In the toggle lock of a drone's folding arm, this cross pin passes the pull of two screws to the hand lever. Measured from the lever's middle, the lever has a lined bush of 10.05 mm bore from 5.5 to 9.5 mm on each side, and its cheeks end at 9.5 mm. The M5 screws cross the pin's axis at 15.5 mm on each side. Under each head sits a stack of spring washers, 11 mm across, whose inner rim, 7.9 mm across, needs a flat seat. Each screw pulls 2,250 N when the lock is shut. The pin turns in the bushes by hand at every folding, in dust and wash water. The yearly need is 1,200.

Each screw pulls outside its bush, so the pin is bent like a short beam. Where the spring's seat begins, 9.7 mm from the middle, the moment is 2,250 N x 5.8 mm = 13 N m and the stress about 190 MPa. Quenched and tempered 42CrMo4 carries that through repeated locking and gives the lined bushes a hard partner. Nickel plating keeps rust off the running surface.

The pin is turned to 10 mm and 42 mm long, with 0.6 mm chamfers that let it enter the bushes. Flats are milled 3 mm from the axis, from just outside the cheeks to the ends, and are 8 mm wide, just enough for the washers' inner rims. The 5.2 mm cross holes leave the screws little play. The middle stays fully round where it turns in the lever.

The part in build123d (millimetres):

```python
"""Lock trunnion."""

import math
from functools import cache
from build123d import *

UP = (0, 0, 1)
DOWN = (0, 0, -1)
LEFT = (-1, 0, 0)
SIDES = (1, -1)
LINK_D = 10
LINK_Z = 15.5
TRUNNION_HALF = 21
TRUNNION_FLAT = 3
HANDLE_HALF = 9.5


def oblong(u0, u1, v0, v1, r=0):
    return [(u0, v0, r), (u1, v0, r), (u1, v1, r), (u0, v1, r)]


def outline(points, plane=Plane.XY):
    """The face within these corners, each rounded by its radius."""
    corners = [Vector(p[0], p[1]) for p in points]
    edges, ends = [], []
    for k, (p, here) in enumerate(zip(points, corners)):
        back, on = (corners[k - 1] - here).normalized(), (corners[(k + 1) % len(corners)] - here).normalized()
        r, half = (p[2] if len(p) > 2 else 0), math.radians(back.get_angle(on)) / 2
        ends.append((here + back * r / math.tan(half), here + on * r / math.tan(half)) if r else (here, here))
        if r:
            edges.append(Edge.make_three_point_arc(ends[-1][0], here + (back + on).normalized() * (r / math.sin(half) - r), ends[-1][1]))
    edges += [Edge.make_line(a[1], b[0]) for a, b in zip(ends, ends[1:] + ends[:1]) if (a[1] - b[0]).length > 1e-6]
    face = Face(Wire.combine(edges)[0])
    return plane * (face if face.normal_at().Z > 0 else -face)


def rod(d, length, start, along=UP):
    return Solid.make_cylinder(d / 2, length, Plane(start, z_dir=along))


def slab(points, z0, z1, plane=Plane.XY):
    return Solid.extrude(outline(points, plane.offset(z0)), plane.z_dir * (z1 - z0))


def holes(d, depth, mouths, along=DOWN):
    add([rod(d, depth, mouth, along) for mouth in mouths], mode=Mode.SUBTRACT)


def spin(profile):
    revolve(outline(profile, Plane.XZ), Axis.Z)


def link_pin(half):
    r = LINK_D / 2
    return [(0, half), (r - 0.6, half), (r, half - 0.6), (r, 0.6 - half), (r - 0.6, -half), (0, -half)]


@cache
def make_lock_trunnion():
    with BuildPart() as trunnion:
        spin(link_pin(TRUNNION_HALF))
        add([slab(oblong(TRUNNION_FLAT, LINK_D, -LINK_D, LINK_D), s * (HANDLE_HALF + 0.2), s * TRUNNION_HALF) for s in SIDES], mode=Mode.SUBTRACT)
        holes(5.2, LINK_D, [(TRUNNION_FLAT, 0, s * LINK_Z) for s in SIDES], LEFT)
    return trunnion.part


result = make_lock_trunnion()
```
